This is the far hind leg of a walking toy. It swings through 28° on a 2 mm hip rod, beside a body side that it clears by 0.3 mm. With the hip as datum, x forward and y up, it carries a 2 mm rod at (−31.1, −62.8) and the rear axle, also 2 mm, which turns at (−33, −94). On its inner face it holds a stop block: a sector between radii of 9 and 17.5 mm about the hip, 50° wide, centred 15° below the forward direction. The block works in a window of the body side that reaches out to 18 mm from the hip, and the leg should hide that window. When a child leans on the toy, the axle pushes up with 11 N, 58 mm behind the hip, and the block takes about 45 N. Yearly need: 20,000.

The rods, the axle and the block all suit a flat plate, so the leg is laser-cut from 2.5 mm plywood and painted. All three holes are 2.3 mm, plain bearings for 2 mm wire.

The haunch is drawn at least about 18.5 mm from the hip all round, so it covers the 18 mm window at every angle. Below it the leg narrows to a shank and widens again into a hoof round the axle.

The narrowest loaded place is at the middle rod: 11 mm wide, less the hole. The 11 N acts about 10.5 mm to one side of it, which makes 115 N mm and some 2 N/mm². The neck under the haunch is strained more: it is about 14 mm wide, but the force passes 30 mm to one side, which makes 330 N mm and some 4 N/mm². Plywood on edge bears several times that, so the slim shank is safe.

For the stop block, the laser engraves a seat 0.3 mm deep with 0.1 mm of room all round. It shows where the block goes and at what angle, so gluing needs no jig. The seat puts the inner face upward on the laser bed, which makes this leg handed.

CAD program (OpenSCAD, mm):

```openscad
// Hind leg. The far one. Its inner face, with the seat for the hip stop, is +z.

$fn = 96;

PLY = 2.5;
RUNNING_HOLE = 2.3;
REAR_AXLE = [-33, -94];
PAWL_DROP = 31.3;  // from the middle rod down to the rear axle
REAR_LEAN = -3.5;
HAUNCH = [[-33, -40.5], [-28, -37], [-23, -32], [-20, -25.5], [-19.5, -19.5], [-21, -12.5], [-22.5, -5], [-21.5, 3],
          [-18.5, 10], [-10.5, 16], [0, 18.5], [9, 17], [17, 11], [21, 2.5], [21.5, -3.5], [19.5, -11.5], [15, -17.5]];
SHANK = [[9.5, -22.5], [-8, -36.5], [-16, -45], [-21.5, -53.5], [-25, -61.5], [-26.5, -69.5], [-26.5, -83]];
HIND_HOOF = [[-25.5, -91], [-23.5, -97], [-25, -99.5], [-31, -100], [-36.5, -99.5], [-38.5, -97], [-38, -89.5]];
HOCK = [[-38.5, -82.5], [-37, -71.5], [-36, -62], [-35.5, -51], [-35, -44.5]];
STOP_RADII = [9, 17.5];  // about the hip
STOP_ARC = 50;           // the angle that it spans
STOP_AT = -15;           // and that of its middle
STOP_SEAT = 0.3;  // the engraved seat that the works glue it into: its depth
SEAT_PLAY = 0.1;  // and the room all round
SPLINE_STEPS = 16;  // facets from one point of the outline to the next
eps = 0.01;

function polar(r, angle, centre = [0, 0]) = centre + r * [cos(angle), sin(angle)];

REAR_ROD = polar(PAWL_DROP, 90 + REAR_LEAN, REAR_AXLE);

// The tangents of a cubic spline from point i on, with chords h, slopes d and the last tangent given.
// c and g carry the elimination: tangent[i - 1] = g - c * tangent[i].
function tangents(h, d, last, i, c, g) =
    i == len(h) ? [last] :
    let (
        w = 2 * (h[i - 1] + h[i]) - h[i] * c,
        c_next = h[i - 1] / w,
        g_next = (3 * (h[i] * d[i - 1] + h[i - 1] * d[i]) - h[i] * g) / w,
        rest = tangents(h, d, last, i + 1, c_next, g_next)
    )
    concat([g_next - c_next * rest[0]], rest);

// A smooth closed curve through the points, spaced by chord length.
// Its tangent at the first point is that of the cubic through the first four.
function closed_spline(points) =
    let (
        n = len(points),
        p = concat(points, [points[0]]),
        h = [for (i = [0 : n - 1]) norm(p[i + 1] - p[i])],
        d = [for (i = [0 : n - 1]) (p[i + 1] - p[i]) / h[i]],
        bend = (d[1] - d[0]) / (h[0] + h[1]),
        next_bend = (d[2] - d[1]) / (h[1] + h[2]),
        twist = (next_bend - bend) / (h[0] + h[1] + h[2]),
        first = d[0] - h[0] * bend + h[0] * (h[0] + h[1]) * twist,
        m = concat([first], tangents(h, d, first, 1, 0, first))
    )
    [for (i = [0 : n - 1], k = [0 : SPLINE_STEPS - 1])
        let (
            t = k / SPLINE_STEPS,
            s = 1 - t,
            a = p[i] + m[i] * h[i] / 3,
            b = p[i + 1] - m[i + 1] * h[i] / 3
        )
        s * s * s * p[i] + 3 * s * s * t * a + 3 * s * t * t * b + t * t * t * p[i + 1]];

// A band about the hip from one angle to the other, with so much room inside and outside the hip stop.
module stop_sector(start, end, room = 0) {
    inner = STOP_RADII[0] - room;
    outer = STOP_RADII[1] + room;
    steps = 32;
    polygon(concat(
        [for (i = [0 : steps]) polar(outer, start + (end - start) * i / steps)],
        [for (i = [0 : steps]) polar(inner, end + (start - end) * i / steps)]
    ));
}

reach = STOP_ARC / 2 + SEAT_PLAY / STOP_RADII[1] * 180 / PI;

module leg() {
    difference() {
        linear_extrude(height = PLY, center = true)
            difference() {
                polygon(closed_spline(concat(HAUNCH, SHANK, HIND_HOOF, HOCK)));
                for (at = [[0, 0], REAR_ROD, REAR_AXLE])
                    translate(at)
                        circle(d = RUNNING_HOLE);
            }
        translate([0, 0, PLY / 2 - STOP_SEAT])
            linear_extrude(height = STOP_SEAT + eps)
                stop_sector(STOP_AT - reach, STOP_AT + reach, SEAT_PLAY);
    }
}

leg();
```
